- Closes the pocket for a small circuit board in the ankle arm of a walking exoskeleton.
- Datum: ankle axis, on the arm's flat outer face. The arm is 44 mm wide and ends 58 mm below the axis.
- The pocket is 30 mm square, centred 37 mm below the axis. The board's top lies 4.2 mm under the face, and its plugs and lead need 6 mm in all.
- M2.5 threads stand 18.5 mm either side of centre, 37 mm below the axis.
- A 3 mm lead enters 39 mm below the axis, through a grommet for a 6 mm hole in a 2 mm wall.
- The shank's plate swings 20° each way above. Keep 16 mm away from the axis.
- Sees knocks from furniture, indoors. 100 a year.

The lid needs height inside and little outside. I make it 4 mm thick and hollow it by 2 mm over a 28 mm square. With the 4.2 mm above the board this gives 6.2 mm for the plugs, and leaves the 2 mm wall that the grommet grips. The lead's 6 mm hole goes through that wall.

The solid border lies on the arm all round the pocket and takes the two screws, so tightening them doesn't bow the thin middle. The outline follows the arm, 44 mm wide and down to its end. It stops 17 mm below the ankle axis, clear of the swinging plate. A 1 mm chamfer takes the sharp edge off where furniture may brush it.

At 100 a year a mould wouldn't pay for such a small cover. It is sintered in PA12 and painted.

The model, in CadQuery:

```python
"""Foot board lid."""

import cadquery as cq

CLEAR = {2.5: 2.9, 3: 3.4, 4: 4.5, 5: 5.5, 6: 6.6}


def both(*spots):
    """The spots and their mirror images across X."""
    return [(side * x, *rest) for x, *rest in spots for side in (1, -1)]


WALL = 2
LEAD_HOLE = 6
ARM_HALF = 22
ARM_END = -58
FOOT_BOARD_Y = -37
FOOT_LID_SCREWS = both((18.5, -37))
FOOT_LID_INLET = -39

FOOT_LID_T = 4

pocket = (
    cq.Workplane("XY", origin=(0, FOOT_BOARD_Y, 0))
    .rect(28, 28)
    .extrude(FOOT_LID_T - WALL)
    .edges("|Z")
    .fillet(3)
)

lid = (
    cq.Workplane("XY", origin=(0, (ARM_END - 17) / 2, 0))
    .rect(2 * ARM_HALF, -17 - ARM_END)
    .extrude(FOOT_LID_T)
    .edges("|Z")
    .fillet(3)
    .faces(">Z")
    .edges()
    .chamfer(1)
    .cut(pocket)
    .faces(">Z")
    .workplane(origin=(0, 0, FOOT_LID_T))
    .pushPoints(FOOT_LID_SCREWS)
    .hole(CLEAR[2.5])
    .faces(">Z")
    .workplane(origin=(0, 0, FOOT_LID_T))
    .pushPoints([(0, FOOT_LID_INLET)])
    .hole(LEAD_HOLE)
)

result = lid
```
